Two wheel arms and two castor arms of a small robot have to become one rigid frame. Design the cross member that joins them. Datum: the middle of its own axis, which lies across the machine.

- Wheel arms: 8 mm plates, outer faces at ±200 mm. Fixed brackets stand 1.5 mm outside them, and nothing may stick out into that gap.
- Castor arms: 4 mm plates, outer faces at ±96 mm.
- Holes in all four arms will be cut to suit.
- Each castor pushes up with 300 N, 53 to 85 mm ahead of the axis as it swivels. Allow three times that for shocks.
- A gearbox flange of 90 mm diameter lies behind, its axis 62 mm back and 18 mm up.
- Wet floor below.
- One per machine, 1,000 a year.

The member is bent and twisted at once, which suits a round tube. It also lets each arm be set to its angle before welding.

The gearbox flange limits the size. The two axes are √(62² + 18²) = 64.6 mm apart, so 19.6 mm of radius is free. I take a 30 mm mild steel tube with a 3 mm wall, which leaves 4.6 mm.

Between castor arm and wheel arm the bending moment is 300 × 102 = 30,600 N mm. Over a section modulus of 1,565 mm³ that is 20 MPa, and 59 MPa with shocks. The twist of 300 × 85 N mm adds about 8 MPa of shear, or 24 MPa with shocks.

The tube is sawn to 396 mm. Each end stops 2 mm inside the arm's outer face, so the weld can lie in that recess and stay out of the 1.5 mm gap. It is powder coated with the frame. Powder reaches only a little way into the 24 mm bore, though, and both ends are open, so over a wet floor the bare steel there would rust from inside. I therefore have the bore sprayed with cavity wax from both ends, with a lance that reaches the middle, 198 mm in. This is done after coating, as the oven would melt the wax out, and before the frame goes between its brackets, which then stand in front of the ends.

The model, in CadQuery:

```python
"""Axle tube. It is drawn upright, with one end at z = 0; the brief's datum, the middle of its axis, is at z = 198."""

import cadquery as cq

DRIVE_X = 200
AXLE_TUBE = (30, 3)  # outside and wall; the bore is waxed after powder coating
AXLE_TUBE_L = 2 * DRIVE_X - 4

tube = (
    cq.Workplane("XY")
    .circle(AXLE_TUBE[0] / 2)
    .circle(AXLE_TUBE[0] / 2 - AXLE_TUBE[1])
    .extrude(AXLE_TUBE_L)
)

result = tube
```
